The drone's frame is two 1.5 mm plates, 50 mm apart. I need the beam that ties them together, the same piece in five places, so 3000 a year.

Datum is the beam's centre. Each plate has two 4.5 mm holes, 42 mm either side of centre, for M4 x 10 screws from outside. Under the foremost beam they are M4 x 12, and hold a 3 mm bracket too. At the sides, the arm sockets leave room for a length of 105 mm. At the rear, the plates are only 15 mm wide, and the screw line runs 7 mm from one edge.

Assume that one beam alone keeps the plates from sliding along its length under one rotor's full thrust, 150 N. On the rearmost beam a 25 x 14 mm lamp board is taped to a flat that faces aft, 2 mm above centre, and it shouldn't stand out past the beam. Expect spray mist. Every gram counts.

The load is small: 150 N across a 50 mm gap tips the beam with 7.5 N m, or 89 N at each screw over their 84 mm pitch. The threads decide the thickness. An M4 hole down the edge of an 8 mm bar keeps 2 mm of metal on each side, and 8 mm fits the 15 mm strip.

So I saw 104 mm lengths of 50 x 8 mm 6061 bar, which already has the frame's height. Ends 17 mm wide stay solid for the threads, 10 mm deep from both edges. Between them a 70 x 42 mm pocket, 6 mm deep, leaves a 2 mm web and 4 mm flanges, and takes 47 g out of each beam. It is cut from one face only, so one milling set-up does it. The lamp board sits on the pocket's floor, 3.1 mm high with its tape, below the rim. Anodising keeps the spray off the metal.

CAD program (FreeCAD, mm):

```python
"""Frame beam."""

import math
import FreeCAD as App
import Part
from FreeCAD import Vector

SIDES = (1, -1)  # the two ends along x, or the upper and lower edge
PITCH = {3: 0.5, 4: 0.7, 5: 0.8, 6: 1.0, 8: 1.0}  # M8 is fine
DRILL_POINT = 118
TAP_RUN_OUT = 3  # pitches of core hole under a blind thread
FRAME_H = 50
BEAM_L, BEAM_T, BEAM_SCREW_X, BEAM_POCKET = 104, 8, 42, (70, 42, 6, 6)  # pocket: length, height, depth, corner radius


def drill(shape, holes):
    """Cuts drilled holes; a blind thread stands on its core hole and the drill's point."""
    for at, way, d, depth in holes:
        shape = shape.cut(Part.makeCylinder(d / 2, depth, at, way))
        core, core_depth = d - PITCH[d], depth + TAP_RUN_OUT * PITCH[d]
        shape = shape.cut(Part.makeCylinder(core / 2, core_depth, at, way))
        point = core / 2 / math.tan(math.radians(DRILL_POINT / 2))
        shape = shape.cut(Part.makeCone(core / 2, 0, point, at + way * core_depth, way))
    return shape


def beam_holes():
    return [(Vector(end * BEAM_SCREW_X, 0, edge * FRAME_H / 2), Vector(0, 0, -edge), 4, 10) for edge in SIDES for end in SIDES]


length, height, depth, corner = BEAM_POCKET
beam = Part.makeBox(BEAM_L, BEAM_T, FRAME_H, Vector(-BEAM_L / 2, -BEAM_T / 2, -FRAME_H / 2))
pocket = Part.makeBox(length, depth, height, Vector(-length / 2, BEAM_T / 2 - depth, -height / 2))
pocket = pocket.makeFillet(corner, [e for e in pocket.Edges if e.BoundBox.YLength > depth / 2])
beam = beam.cut(pocket)
beam = drill(beam, beam_holes())

result = beam.removeSplitter()
Part.show(result)
```
